- Protects the motor leads where they run along the outside of a round joint motor, and comes off for service.
- Datum: case front face z = 0, rear negative; the motor axis for heights.
- Housing: a flat 36.8 mm below the axis, 19 mm wide, from z = -1.2 rearward. The leads lie in a groove 1.5 mm deep in it.
- Threads: two M2 in the flat at x = ±6.7, z = -11; countersunk screws with heads 1.2 mm high.
- Plug opening: 16.6 mm wide, cut through the rear end of the flat from z = -19.8, and open to the rear at z = -27.7, where the flat ends. That end must be shut from z = -27.7 rearward, up to a round cover of 30.6 mm radius.
- Rim on both sides of the opening: its rear edge, where the flat ends, has a bevel of 1 mm at 45°.
- Room: within 45 mm of the axis.
- Load: knocks and handling only.
- 3,000 a year.

The leads need a lid, and the plug opening needs an end wall. One strip with a single bend does both, so it is laser cut from 5052-H32, which bends well, and left bare.

The sheet is 1.5 mm thick. That takes the M2 heads, 1.2 mm high, flush in their countersinks. It also brings the outer face to 38.3 mm from the axis, and the corners to 39.5 mm, within the 45 mm allowed.

The strip is 19 mm wide, like the flat, and starts 0.1 mm behind the flat's front edge. At the rear it turns inward round a 1.5 mm radius, equal to the thickness.

The short leg's inner face lies at z = -28.4, 0.7 mm behind the rim. Right against the rim the clip wouldn't seat: the inside of the bend would cut 0.09 mm into both edges of the rim's 1 mm bevel, and nothing would be left for the bend's tolerance of about 0.2 mm. With 0.5 mm the bend starts where the bevel does, and the other 0.2 mm takes the tolerance. The slit that this leaves at the rim, 0.9 mm at most, is too narrow for a fingertip.

The leg's free edge is cut to an arc of 30.8 mm radius, which follows the round cover with a gap of 0.2 mm. The leg is thus 6.0 mm long in the middle and 7.5 mm at its sides. The front corners are rounded to 0.8 mm for the hands.

CAD program (OpenSCAD, mm):

```openscad
/*
Lead clip. It covers the groove; its short leg shuts the plug's notch, up to the rear cover.

The origin lies on the housing's flat, midway between the two screws; y points to the front of the case and z outward from the motor's axis.
*/

$fn = 96;
eps = 0.01;

FLAT_Y = -36.8;
FLAT_START = -1.2;
CLIP_W = 19;
CLIP_T = 1.5;
CLIP_SCREW_X = 6.7;
CLIP_SCREW_Z = -11;
CLIP_BEND = 1.5;
CLIP_CORNER = 0.8;
CLIP_PLAY = 0.2;
THREAD = 2;
SUNK = 1.2;  // DIN 7991 screw: its head's height with the rim
CLEAR = 2.2;
DECK = -27.7;
RIM_GAP = 0.7;  // from the rim to the leg: the bend starts 0.2 behind the edge of the rim's bevel, for its tolerance
COVER_D = 61.2;

// ISO 15065: where the head's cone, carried on past its rim, meets the face
COUNTERSINK = THREAD + 2 * SUNK;

// from its screws
CLIP_FRONT = FLAT_START - 0.1 - CLIP_SCREW_Z;
CLIP_REAR = DECK - RIM_GAP - CLIP_SCREW_Z;

CLIP_ARC = COVER_D / 2 + CLIP_PLAY;
CLIP_LEG = 10;

// an arc of the bend, from angle a to angle b
function bend(r, a, b, n = 24) = [
    for (i = [0:n])
        let (t = a + (b - a) * i / n)
            [CLIP_REAR + CLIP_BEND + r * cos(t), -CLIP_BEND + r * sin(t)]
];

// side view, y to the right and z up; it runs on past the front edge
module profile() {
    polygon(concat(
        [[CLIP_FRONT + 1, 0], [CLIP_FRONT + 1, CLIP_T]],
        bend(CLIP_BEND + CLIP_T, 90, 180),
        [[CLIP_REAR - CLIP_T, -CLIP_LEG], [CLIP_REAR, -CLIP_LEG]],
        bend(CLIP_BEND, 180, 90)
    ));
}

// top view, with the rounded front corners; it runs on past the leg
module outline() {
    hull() {
        for (side = [-1, 1])
            translate([side * (CLIP_W / 2 - CLIP_CORNER), CLIP_FRONT - CLIP_CORNER])
                circle(CLIP_CORNER);
        translate([-CLIP_W / 2, CLIP_REAR - CLIP_T - 1])
            square([CLIP_W, 1]);
    }
}

module screw_hole() {
    translate([0, 0, -1])
        cylinder(d = CLEAR, h = CLIP_T + 2);
    translate([0, 0, CLIP_T - (COUNTERSINK - CLEAR) / 2])
        cylinder(
            r1 = CLEAR / 2,
            r2 = COUNTERSINK / 2 + eps,
            h = (COUNTERSINK - CLEAR) / 2 + eps
        );
}

difference() {
    intersection() {
        rotate([90, 0, 90])
            linear_extrude(CLIP_W + 2, center = true)
                profile();
        translate([0, 0, -CLIP_LEG - 1])
            linear_extrude(CLIP_LEG + CLIP_T + 2)
                outline();
    }
    translate([0, CLIP_REAR, FLAT_Y])
        rotate([90, 0, 0])
            cylinder(r = CLIP_ARC, h = 4 * CLIP_T, center = true, $fn = 360);
    for (x = [-CLIP_SCREW_X, CLIP_SCREW_X])
        translate([x, 0, 0])
            screw_hole();
}
```
